The lifting drive of a travelling hoist stands on top of its trolley and needs a floor. Positions are from the trolley's middle.

- Below are two upright side plates, 10 mm thick, with outer faces 120 mm apart and level upper edges 480 mm long.
- On the mast side, two 80 mm square tubes start at the side plate's outer face, centred 182 mm to either side of the middle, with their tops level with its edge.
- The gearbox stands on feet 162 mm across and 14 mm thick. Its four M8 × 25 bolts are 136 mm apart across the trolley and 90 mm along it, centred 112 mm from the middle. They go in from above.
- The belt pulls toward the mast with up to 4.7 kN, rising at 23°, and crosses the middle 152 mm above this part.
- Wet, corrosive air. 20 a year.

The bolts are 136 mm apart but the trolley is only 120 mm wide, so they come down 8 mm outside its side plates. That settles the shape: a plate wider than the trolley, with the threads in its overhang.

It is 170 × 480 mm, laser-cut from S235. The width holds the gearbox's 162 mm feet, and the 25 mm overhang rests on the two mast tubes, so it can be welded to them as well as to the side plates. The length matches the sides' upper edges.

The thickness is 12 mm because an M8 × 25 bolt through a 14 mm foot leaves 11 mm of thread. Tapped right through, the plate needs no nuts.

At peak pull the drive tips with 4.7 kN × cos 23° × 0.152 m = 0.66 kN m. Over 136 mm that lifts two bolts with 2.4 kN each; the belt's upward pull brings one of them to about 4 kN, which an M8 carries easily.

CAD program (CadQuery, mm):

```python
"""Deck."""

import cadquery as cq

SIDES = (-1, 1)
DECK_Y = 240
DECK_W = 170
DECK_T = 12
GEAR_Y = -175
GEAR_CASE = 120
GEAR_BOLTS = (136, 90)


def grid(across, along):
    return [(i * across / 2, j * along / 2) for i in SIDES for j in SIDES]


GEAR_FEET = [(u, GEAR_CASE / 2 + 3 + v) for u, v in grid(*GEAR_BOLTS)]
DECK_HOLES = [(u, GEAR_Y + v) for u, v in GEAR_FEET]

w = DECK_W
h = 2 * DECK_Y
t = DECK_T
corner = 8

plate = (
    cq.Workplane("XY")
    .box(w, h, t, centered=(True, True, False))
    .edges("|Z")
    .fillet(corner)
    .faces(">Z")
    .workplane(origin=(0, 0, t))
    .pushPoints(DECK_HOLES)
    .hole(8)  # threads at their major diameter
)

result = plate
```
